- Carries a caster's wheel and turns with it about the swivel axis.
- Datum: the swivel axis, at the underside of the race ring that lies on the fork.
- Axle: M10 bolt, 44 mm behind and 75.5 mm below the datum.
- Wheel: 100 mm across, 32 mm wide. It enters from below with a 42 mm long sleeve and 20 mm washers; the bolt then clamps the fork on the sleeve.
- Race ring: 70 mm across, hole 37.9 mm, loaded by balls on a 51 mm circle.
- Race insert: wall 37.5 mm across, rising through fork and ring. Its 48 mm flange presses up from below, with a 2 mm bend between.
- Kingpin and nut: 21 mm across, reaching 22.2 mm below the datum.
- Frame bolts' heads: from 35.5 mm off the axis, 5.6 mm above the datum.
- Load on the wheel: 2,000 N at rest; about 2,500 N slanting at kerbs.
- 50,000 a year.

Hardened races take the balls, so the fork can stay soft. I press it in one piece from 4 mm S355 strip. Estimates give 175 MPa at rest and 330 MPa at a kerb, against a yield of 355; the kerb case needs a test.

The crown is flat to 54 mm diameter, which supports the ring under its balls. A 71.5 mm round skirt stiffens the leading side and tucks in to legs 50.6 mm wide overall. The shoulder's inside radius is 4 mm, one thickness, so the sheet draws without cracking. Behind the crown the deck drops 2.5 mm, for more room under the bolt heads.

The crown's 37.9 mm hole has a 1.8 mm chamfer below, which clears the insert's bend. The legs stand 42.6 mm apart and are chamfered inside their ends, so the sleeve slips in; the bolt closes the last 0.6 mm. Its 10.5 mm holes are pierced after forming, to line up. A slack bolt would leave one leg to take side knocks alone.

The model, in FreeCAD:

```python
"""Fork. The origin is on the swivel axis at floor level, 125.5 mm (CROWN_Z) below the datum; +X points back to the axle."""

import FreeCAD as App
import Part
from FreeCAD import Vector
from math import acos, atan2, cos, radians, sin, sqrt, tan

HEIGHT, OFFSET = 143.5, 44
WHEEL_D = 100
HUB_L = 38
AXLE_Z = WHEEL_D / 2
WASHER_T = 1.5
SIDE_FLOAT = 1
SLEEVE_L = HUB_L + 2 * WASHER_T + SIDE_FLOAT
PLATE_T = 4
LOWER_PCD = 28.5
LOWER_GROOVE_R = 2.5
INSERT_T = 2
INSERT_BEND_R = 2
INSERT_PLAY = 0.4
INSERT_D = LOWER_PCD + 2 * (LOWER_GROOVE_R + INSERT_T)
CROWN_Z, DECK_Z, RAMP_X, RAMP_R = 125.5, 123, 27, 13
FORK_T = PLATE_T
SHOULDER_R = 2 * FORK_T  # eased to leave one thickness inside
AXLE_HOLE_D = 10.5  # ISO 273 fine clearance for M10
CROWN_HOLE_D, CROWN_CHAMFER = INSERT_D + INSERT_PLAY, INSERT_BEND_R - INSERT_PLAY / 2
SKIRT_D, SKIRT_Z, TUCK_R = 71.5, 117.5, 15
KNEE_X, KNEE_Z, KNEE_R, LEAD_ANGLE, TRAIL_ANGLE = -18, 108, 20, 36, 6
TOE_Z, TOE_R, HEEL_X, HEEL_Z, HEEL_R = AXLE_Z - 13.5, 9, OFFSET + 14, AXLE_Z - 15.5, 6
TOE_X = KNEE_X + (KNEE_Z - TOE_Z) * tan(radians(LEAD_ANGLE))
LEG_GAP = SLEEVE_L + 0.6  # as formed, so that the wheel slips in; the nut springs the legs onto the sleeve
LEAD_IN, LEAD_IN_L = 1.2, 5  # coined inside the leg ends
LEG_Y = LEG_GAP / 2 + FORK_T


def fork_form(inset):
    """The untrimmed fork as a solid block: its outside at an inset of 0, its inside at FORK_T."""
    base, back, top = HEEL_Z - FORK_T, HEEL_X + FORK_T, CROWN_Z - inset
    slope = acos(1 - (CROWN_Z - DECK_Z) / (2 * RAMP_R))
    # Round skirt that tucks in to the legs
    skirt_r, tuck_r, leg_y = SKIRT_D / 2 - inset, TUCK_R + inset, LEG_Y - inset
    tuck_y = leg_y + tuck_r
    tuck_x = sqrt((skirt_r + tuck_r) ** 2 - tuck_y ** 2)
    angle = atan2(tuck_y, tuck_x)
    skirt_x, skirt_y = skirt_r * cos(angle), skirt_r * sin(angle)
    mid_angle = angle / 2 - radians(135)
    mid_x, mid_y = tuck_x + tuck_r * cos(mid_angle), tuck_y + tuck_r * sin(mid_angle)
    plan = Part.Wire([
        Part.Arc(
            Vector(skirt_x, skirt_y, base), Vector(-skirt_r, 0, base), Vector(skirt_x, -skirt_y, base)
        ).toShape(),
        Part.Arc(
            Vector(skirt_x, -skirt_y, base), Vector(mid_x, -mid_y, base), Vector(tuck_x, -leg_y, base)
        ).toShape(),
        Part.LineSegment(Vector(tuck_x, -leg_y, base), Vector(back, -leg_y, base)).toShape(),
        Part.LineSegment(Vector(back, -leg_y, base), Vector(back, leg_y, base)).toShape(),
        Part.LineSegment(Vector(back, leg_y, base), Vector(tuck_x, leg_y, base)).toShape(),
        Part.Arc(
            Vector(tuck_x, leg_y, base), Vector(mid_x, mid_y, base), Vector(skirt_x, skirt_y, base)
        ).toShape(),
    ])
    form = Part.Face(plan).extrude(Vector(0, 0, top - base))
    # The flat crown ramps down to the deck behind it
    brow_r, foot_r = RAMP_R - inset, RAMP_R + inset
    deck, foot_x = DECK_Z - inset, RAMP_X + 2 * RAMP_R * sin(slope)
    start = Vector(RAMP_X, -SKIRT_D, top)
    brow_mid = start + Vector(brow_r * sin(slope / 2), 0, -brow_r * (1 - cos(slope / 2)))
    brow_end = start + Vector(brow_r * sin(slope), 0, -brow_r * (1 - cos(slope)))
    foot = Vector(foot_x, -SKIRT_D, deck)
    foot_mid = foot + Vector(-foot_r * sin(slope / 2), 0, foot_r * (1 - cos(slope / 2)))
    outline = Part.makePolygon([
        foot,
        Vector(back, -SKIRT_D, deck),
        Vector(back, -SKIRT_D, HEIGHT),
        Vector(RAMP_X, -SKIRT_D, HEIGHT),
        start,
    ])
    ramp = Part.Face(Part.Wire([
        Part.Arc(start, brow_mid, brow_end).toShape(),
        Part.Arc(brow_end, foot_mid, foot).toShape(),
        *outline.Edges,
    ])).extrude(Vector(0, 2 * SKIRT_D, 0))
    form = form.cut(ramp)
    rim = [
        edge for edge in form.Edges
        if edge.CenterOfMass.z > KNEE_Z and edge.BoundBox.XLength > 0.1
    ]
    return form.makeFillet(SHOULDER_R - inset, rim)


def fork_pressing():
    """The untrimmed fork, with what the last stroke coins into it."""
    # A V under the crown; the hole is pierced along it and keeps a chamfer for the insert's bend
    groove_r, groove_z = CROWN_HOLE_D / 2, CROWN_Z - FORK_T
    groove = Part.Face(Part.makePolygon([
        Vector(groove_r + CROWN_CHAMFER, 0, groove_z),
        Vector(groove_r, 0, groove_z + CROWN_CHAMFER),
        Vector(groove_r - CROWN_CHAMFER, 0, groove_z),
        Vector(groove_r, 0, groove_z - CROWN_CHAMFER),
        Vector(groove_r + CROWN_CHAMFER, 0, groove_z),
    ])).revolve(Vector(0, 0, 0), Vector(0, 0, 1), 360)
    # Lead-in for sleeve and washers
    lead_in = Part.Face(Part.makePolygon([
        Vector(0, -LEG_GAP / 2 - LEAD_IN, 0),
        Vector(0, LEG_GAP / 2 + LEAD_IN, 0),
        Vector(0, LEG_GAP / 2 + LEAD_IN, HEEL_Z),
        Vector(0, LEG_GAP / 2, HEEL_Z + LEAD_IN_L),
        Vector(0, -LEG_GAP / 2, HEEL_Z + LEAD_IN_L),
        Vector(0, -LEG_GAP / 2 - LEAD_IN, HEEL_Z),
        Vector(0, -LEG_GAP / 2 - LEAD_IN, 0),
    ])).extrude(Vector(HEEL_X + FORK_T, 0, 0))
    return fork_form(0).cut(fork_form(FORK_T)).cut(groove).cut(lead_in)


top = CROWN_Z + FORK_T
back_x = HEEL_X - (top - HEEL_Z) * tan(radians(TRAIL_ANGLE))
# Swept legs and axle holes
side = Part.Face(Part.makePolygon([
    Vector(-SKIRT_D, -SKIRT_D, top),
    Vector(-SKIRT_D / 2, -SKIRT_D, SKIRT_Z),
    Vector(KNEE_X, -SKIRT_D, KNEE_Z),
    Vector(TOE_X, -SKIRT_D, TOE_Z),
    Vector(HEEL_X, -SKIRT_D, HEEL_Z),
    Vector(back_x, -SKIRT_D, top),
    Vector(-SKIRT_D, -SKIRT_D, top),
])).extrude(Vector(0, 2 * SKIRT_D, 0))
side = side.cut(
    Part.makeCylinder(AXLE_HOLE_D / 2, 2 * SKIRT_D, Vector(OFFSET, -SKIRT_D, AXLE_Z), Vector(0, 1, 0))
)
for x, height, radius in (KNEE_X, KNEE_Z, KNEE_R), (TOE_X, TOE_Z, TOE_R), (HEEL_X, HEEL_Z, HEEL_R):
    corner = Vector(x, 0, height)
    nearest = min(side.Edges, key=lambda edge: (edge.CenterOfMass - corner).Length)
    side = side.makeFillet(radius, [nearest])

crown_hole = Part.makeCylinder(CROWN_HOLE_D / 2, HEIGHT)
result = fork_pressing().common(side).cut(crown_hole).removeSplitter()
Part.show(result)
```
